Inside the fixed tube of a camera column, a thin rope that pulls the stages down needs a fixed upper end. Design the anchor for it.

Datum: an M6 countersunk hole in the tube's wall, with x along the wall, y up and z away from it. The rope hangs straight down at x −10, z 13.4. It ends in a stud with 22 mm of M6 thread, which enters from below. Normally the spring keeps 75 N on it, but if the lowering camera lands on something, expect 1 kN.

The next tube slides past 20.4 mm from the wall and must never touch the anchor. Above, the underside of the column's mouth frame is at y 25. Only the one wall hole is available. We build ten columns a year.

One screw and an offset rope mean the anchor wants to turn: 1 kN at 10 mm is 10 N m. So the block reaches up to y 25 and bears under the mouth frame. The far end of its top edge, about 7 mm to the side of the screw, takes roughly 1.4 kN there, and the block can't rotate.

It is a plain milled block of 6061, 26 × 35 mm and 19.1 mm thick. That leaves 1.3 mm to the sliding tube. The thickness puts 5.7 mm behind the rope's axis, enough to surround its thread.

The wall screw gets an M6 thread right through. The rope's thread runs 24 mm up from the lower face, so the stud's 22 mm goes in fully. The lower edge ends 10 mm below the screw, where it props the block against the wall as the rope pulls.

The part in build123d (millimetres):

```python
"""Main anchor."""

from collections import namedtuple
from math import radians, tan
from build123d import *

MOUTH_DEPTH = 26
ANCHOR_DOWN = 51
ANCHOR_REACH, ANCHOR_TAIL, ANCHOR_OFF_WALL, ANCHOR_BACK = 10, 10, [13.4, 7, 7], 5.7
STUD_THREAD = 22
UP, DOWN, LEFT, RIGHT, FRONT, BACK = (Vector(v) for v in [(0, 0, 1), (0, 0, -1), (-1, 0, 0), (1, 0, 0), (0, -1, 0), (0, 1, 0)])
PITCH = {3: 0.5, 4: 0.7, 5: 0.8, 6: 1, 8: 1.25, 10: 1.5, 12: 1.75, 16: 2}
Drilling = namedtuple("Drilling", "at along d depth blind tap pitch thread sink counterbore ream")
drilled = []


def drill(points, along, d, depth, blind=False, tap=0, pitch=0, thread=0, sink=0, counterbore=None, ream=False):
    """Holes that start at points and run along a direction; a blind one ends in the drill's point."""
    side = [(d / 2, depth), (0, depth + d / 2 / tan(radians(59)) * blind)]
    if tap:
        side = [(tap / 2, 0), (tap / 2, thread)] + ([(d / 2, thread)] + side if blind else [(0, thread)])
    elif sink:
        side = [(sink / 2, 0), (d / 2, (sink - d) / 2)] + side
    elif counterbore:
        side = [(counterbore[0] / 2, 0), (counterbore[0] / 2, counterbore[1]), (d / 2, counterbore[1])] + side
    else:
        side = [(d / 2, 0)] + side
    cutter = Solid.revolve(Face(Wire.make_polygon([(r, 0, z) for r, z in [(0, 0)] + side])), 360, Axis.Z)
    add([facing(p, along) * cutter for p in points], mode=Mode.SUBTRACT)
    drilled.extend(Drilling(Vector(p), Vector(along), d, depth, blind, tap, pitch, thread, sink, counterbore, ream) for p in points)


def tap(points, along, m, depth, blind=False, pitch=None):
    pitch = pitch or PITCH[m]
    drill(points, along, round(m - pitch + 0.01, 1), depth + 3 * pitch * blind, blind, m, pitch, depth)


def facing(point, direction, across=None):
    """A place at point with its z along direction."""
    return Plane(origin=point, x_dir=across, z_dir=direction).location


def slab(w, d, z0, z1, radius=0, at=(0, 0), mode=Mode.ADD):
    """A rectangle, with round corners if need be, from z0 to z1."""
    with BuildSketch(Plane.XY.offset(z0)) as outline:
        with Locations(at):
            RectangleRounded(w, d, radius) if radius else Rectangle(w, d)
    extrude(outline.sketch, z1 - z0, mode=mode)


k = 0

with BuildPart() as block:
    top, thick = ANCHOR_DOWN - MOUTH_DEPTH, ANCHOR_OFF_WALL[k] + ANCHOR_BACK
    slab(ANCHOR_REACH + 16, top + ANCHOR_TAIL, 0, thick, 2, (1 - ANCHOR_REACH / 2, (top - ANCHOR_TAIL) / 2))
    tap([(0, 0, thick)], DOWN, 6, thick)
    tap([(-ANCHOR_REACH, -ANCHOR_TAIL, ANCHOR_OFF_WALL[k])], BACK, 6, STUD_THREAD + 2, blind=True)

result = block.part
```
